- Joins a welding torch's bent copper neck to its body, so that the neck can be changed by hand and returns to the same angle.
- Datum: the flat front of the torch body; distances run forward.
- Body: 12 mm bore, 13 mm deep, in a brass nose 24 mm across. A keyway 3.02 mm wide runs outward from 7.1 mm off the centre, 5 mm deep, for a 3 mm pin 8 mm long.
- Neck: copper tube, 15 mm outside and 9 mm inside, joined for good.
- An insulating bush presses the part back against the nose with about 1 kN. The bush's room is 23.8 mm across up to 7 mm, then 19.3 mm up to 25 mm.
- It passes 350 A at 60 % duty, 1.2 mm wire in a 3.8 mm liner, and gas at 0.3 bar without leaking.
- Collision: 12 N m of bending.
- 300 a year.

Current, gas, wire and angle all cross this one joint. Brass conducts, turns cleanly and takes silver brazing, so the fitting is turned from C360.

The current goes through the flat face. A collar 23.5 mm across and 7 mm thick gives about 270 mm² of contact, so 350 A makes 1.3 A/mm². Behind it a 12 mm spigot, 0.04 mm under size, centres the neck. An O-ring in a 2 mm groove on the spigot keeps the gas in.

A 3 mm hole, 8.8 mm off the centre, holds the pin that enters the keyway. It is blind and doesn't break through the collar.

In front the fitting is 19 mm across and has a 15.1 mm socket, 10 mm deep. The gap of 0.05 mm all round draws in the braze. The wall there is just under 2 mm: 12 N m on 405 mm³ is 30 MPa, which brass softened by brazing still carries. The bore behind the socket is 6 mm, enough for the liner with gas flowing round it.

The part in FreeCAD (millimetres):

```python
"""Neck fitting."""

import FreeCAD as App
import Part
from FreeCAD import Vector

LEAD_IN = 0.5
PLAY = 0.04  # comes off a spigot
NECK_GROOVE_D = 9.6
NECK_GROOVE = (-8, -6)
FITTING_SPIGOT, FITTING_SPIGOT_L, FITTING_COLLAR, FITTING_COLLAR_T, FITTING_D, FITTING_L = 12, 12, 23.5, 7, 19, 19
NECK_PIN, NECK_PIN_L, NECK_PIN_AT, BRAZE_LAP, BRAZE_GAP, WIRE_WAY = 3, 8, (0, 8.8), 10, 0.1, 6
NECK_D = 15


def turned(profile):
    """A solid of revolution about Z; corners are (diameter, height)."""
    corners = [Vector(d / 2, 0, z) for d, z in profile]
    face = Part.Face(Part.makePolygon(corners + corners[:1]))
    return face.revolve(Vector(0, 0, 0), Vector(0, 0, 1), 360)


def blind(at, d, depth):
    """A drilled hole going up from z = 0, with the cone of the drill at its end."""
    return turned([(0, 0), (d, 0), (d, depth), (0, depth + 0.3 * d)]).translated(Vector(*at, 0))


def stepped(start, *steps, lead=LEAD_IN, bore=False):
    """The corners of a turned contour from steps of (diameter, where it ends), with a chamfer at both ends."""
    corners, way = [], 2 * lead if bore else -2 * lead
    for d, end in steps:
        corners += [(d, start), (d, end)]
        start = end
    (d0, z0), (d1, z1) = corners[0], corners[-1]
    return [(d0 + way, z0), (d0, z0 + lead), *corners[1:-1], (d1, z1 - lead), (d1 + way, z1)]


def bush(outside, inside):
    return turned(outside + inside[::-1])


outside = stepped(-FITTING_SPIGOT_L, (FITTING_SPIGOT - PLAY, NECK_GROOVE[0]), (NECK_GROOVE_D, NECK_GROOVE[1]), (FITTING_SPIGOT - PLAY, 0), (FITTING_COLLAR, FITTING_COLLAR_T), (FITTING_D, FITTING_L))
fitting = bush(outside, stepped(-FITTING_SPIGOT_L, (WIRE_WAY, FITTING_L - BRAZE_LAP), (NECK_D + BRAZE_GAP, FITTING_L), bore=True))
fitting = fitting.cut(blind(NECK_PIN_AT, NECK_PIN, NECK_PIN_L / 2 + 0.5))

result = fitting
Part.show(result)
```
